Two of these stand on a foot plate and form the fork that holds the bottom of a lifting portal's post.

- Heights are from the foot plate's top face. The pin's axis is horizontal at 198 mm; the pin is 49.8 mm across.
- The post's end turns between the two, reaching 110 mm from the pin's axis.
- On the outer face, two ribs 110 mm high and 10 mm thick stand 155 mm either side of the pin and need plate behind their full height.
- Foot plate: 1,400 mm long, in line with this part.
- Worst load: 42 kN down on a post, counted without the relief that its stay gives, shared by its two lugs, and up to 7 kN sideways.
- The joint rocks slightly all its life, in spray.
- Needed: 24 a year.

Each lug takes 21 kN from the pin. In 20 mm plate that is 21,000 / (49.8 × 20) = 21 MPa of bearing pressure. I keep it that low because the pin rocks in a painted hole with no bush.

The shape is one flat laser-cut profile in S355. The 50.8 mm hole gives the pin 1 mm of play for fitting on site. A 90 mm radius round it leaves 64.6 mm of metal beyond the hole.

From there the flanks run straight down to a base 620 mm long. At the ribs' outer faces, 160 mm from the pin, the plate is still about 167 mm high, so a 110 mm rib is backed all the way up and can prop the lug against the side load. The base ends have 20 mm upright edges, which avoids a feather edge at the weld. The profile is symmetrical, so the same piece serves either side of the fork.

CAD program (FreeCAD, mm):

```python
"""Post lug.

Drawn flat: the origin is on the pin's axis, y is up, and the foot plate's top face is at y = -198.
POST_PIN_Z and FOOT_TOP are heights from the deck, which lies 32 mm below that face.
"""

import math

import FreeCAD as App
import Part
from FreeCAD import Vector

PAD_T = 20
POST_PIN_Z = 230
FOOT_T = 12
FOOT_TOP = PAD_T + FOOT_T
LUG_T, LUG_BASE, LUG_R = 20, 620, 90
PIN_HOLE = 50.8

UP = Vector(0, 0, 1)

base = FOOT_TOP - POST_PIN_Z

# Where the line from the right shoulder touches the round head
x, y = LUG_BASE / 2, base + 20
angle = math.atan2(y, x) + math.acos(LUG_R / math.hypot(x, y))
right = Vector(LUG_R * math.cos(angle), LUG_R * math.sin(angle), 0)
left = Vector(-right.x, right.y, 0)

sides = Part.makePolygon([
    left,
    Vector(-LUG_BASE / 2, base + 20, 0),
    Vector(-LUG_BASE / 2, base, 0),
    Vector(LUG_BASE / 2, base, 0),
    Vector(LUG_BASE / 2, base + 20, 0),
    right,
])
head = Part.Arc(right, Vector(0, LUG_R, 0), left).toShape()
outline = Part.Wire(sides.Edges + [head])

plate = Part.Face(outline).extrude(UP * LUG_T)
hole = Part.makeCylinder(PIN_HOLE / 2, LUG_T + 2, Vector(0, 0, -1))

result = plate.cut(hole)
Part.show(result)
```
